Please design the sheet that closes the insulation at the rear of a refrigerator cabinet and forms the ceiling of the compressor recess below it. Foam is poured through it and bonds to it. It is hidden behind the condenser, in warm and sometimes damp air.

Coordinates: x from the cabinet's centre, y back from its front, z up from the floor.

- Rear face at y 579.4, inside side flanges that reach in to x ±273. The side panels' inner faces are at ±297.9, with 2.4 mm corner radii.
- Recess ceiling at z 300, starting at y 380. Roof underside at z 1814.
- Through the ceiling: 8 mm tubes at x ±195, y 537.5; a 12 mm conduit at x -122, y 555.
- Through the back: a 12 mm sleeve at x -217, z 1245; M4 screws at x ±284, z 570 and 1290, into tapped plates on the foam side.

Quantity: 3,000 a year.

Nobody sees this sheet and the foam supports it, so it is 0.4 mm galvanised steel, cut and bent, with no paint.

One bend joins the back to the recess ceiling. That leaves no seam at the recess's rear edge, where foam would leak out. The inside radius is 1.2 mm, three times the thickness.

The back is 591 mm wide. It stops short of the side panels' corner radii and still laps each side flange by 22.5 mm, which seals the long edges during foaming. The recess ceiling has no flange to lap: at 591 mm it would leave a 2.4 mm slot along each side panel, where foam would run into the recess. So the ceiling is 595 mm wide from its front edge back to y 576, just ahead of the bend, which leaves 0.4 mm a side to tape. The tape must also cover the small gap behind y 576, at each rear corner.

Tube holes are 9 mm for 8 mm tube, and conduit holes 12.5 for 12. The gaps are small enough to tape. The M4 screws get 6 mm holes, as their threads are in plates behind the sheet.

Foam enters through a 30 mm hole low in the back, at x 80, z 340, which takes a normal mixing head's nozzle. A 6 mm hole would be too small: about 5 kg must go in within some 10 seconds, before it rises, and would have to pass it at about 16 m/s. A bought push-in plug closes the 30 mm hole after the pour.

The model, in OpenSCAD:

```openscad
// Back skin.

$fn = 96;

SIDES = [-1, 1];
WIDTH = 597;
DEPTH = 580;
ROOF_Z = 1815;
// the white steel skins: inside radii of flanges and of upright corners
SKIN = 0.6;
SKIN_R = 1.2;
CORNER_R = 2.4;
HALF = WIDTH / 2;
INNER = HALF - SKIN;
REAR = DEPTH - SKIN;
ROOF_T = 1;
BACK_T = 0.4;  // thickness of this sheet
// the foam's filling hole, for a mixing head's nozzle; plugged after the pour
FILL = [80, 340];
FILL_D = 30;
// compressor recess
RECESS_Y = 380;
RECESS_Z = 300;
CEILING_W = 595;  // leaves 0.4 a side to tape
CEILING_Y = 576;  // the ceiling is wide as far as here, just ahead of the bend
BASE_X = 262;
HINGE_SCREWS = [[-22, 43], [22, 43], [0, 33]];  // x from the base rail's middle, z
EDGE_X = BASE_X + HINGE_SCREWS[1][0];
LINER_T = 3;  // the thinnest wall that forms at this size
BACK_Y = 530;
SLEEVE_D = 12;
PORT = [-217, 1245];
CONDUIT_Y = 555;
MAINS_X = -122;
COIL = [8, 0.75, 25];
EVAP_T = 0.5;
EVAP_Y = BACK_Y + LINER_T + EVAP_T + COIL[0] / 2;
EVAP_X = 195;
COND_TOP = 1380;
COND_PITCH = 90;
COND_RUNS = 11;
COND_LOW = COND_TOP - COND_PITCH * (COND_RUNS - 1);
STRAP_Z = [COND_LOW + COND_PITCH, COND_TOP - COND_PITCH];
STRAP_SCREWS = [for (s = SIDES, z = STRAP_Z) [s * EDGE_X, z]];

eps = 0.1;

function arc(c, r, from, to, n = 24) =
    [for (i = [0 : n]) let (a = from + (to - from) * i / n) c + r * [cos(a), sin(a)]];

// Holes from front to rear at places [x, z].
module bores(d, places) {
    for (p = places)
        translate([p[0], 0, p[1]])
            rotate([-90, 0, 0])
                cylinder(d = d, h = DEPTH);
}

// Hole through the recess ceiling at [x, y].
module floor_hole(d, at) {
    translate([at[0], at[1], RECESS_Z - eps])
        cylinder(d = d, h = BACK_T + 2 * eps);
}

// Bent sheet, recess ceiling and back, as a section in y and z.
module folded() {
    top = ROOF_Z - ROOF_T;
    bend = [REAR - BACK_T - SKIN_R, RECESS_Z + BACK_T + SKIN_R];
    polygon(concat(
        [[RECESS_Y, RECESS_Z]],
        arc(bend, SKIN_R + BACK_T, -90, 0),
        [[REAR, top], [REAR - BACK_T, top]],
        arc(bend, SKIN_R, 0, -90),
        [[RECESS_Y, RECESS_Z + BACK_T]]
    ));
}

difference() {
    translate([-CEILING_W / 2, 0, 0])
        rotate([90, 0, 90])
            linear_extrude(height = CEILING_W)
                folded();
    // The bend and the back are narrower, clear of the side panels' corner radii.
    for (s = SIDES)
        translate([min(s * HALF, s * (INNER - CORNER_R)), CEILING_Y, 0])
            cube([HALF - INNER + CORNER_R, DEPTH, ROOF_Z]);
    for (s = SIDES)
        floor_hole(COIL[0] + 1, [s * EVAP_X, EVAP_Y]);
    floor_hole(SLEEVE_D + 0.5, [MAINS_X, CONDUIT_Y]);
    bores(SLEEVE_D + 0.5, [PORT]);
    bores(6, STRAP_SCREWS);
    bores(FILL_D, [FILL]);
}
```
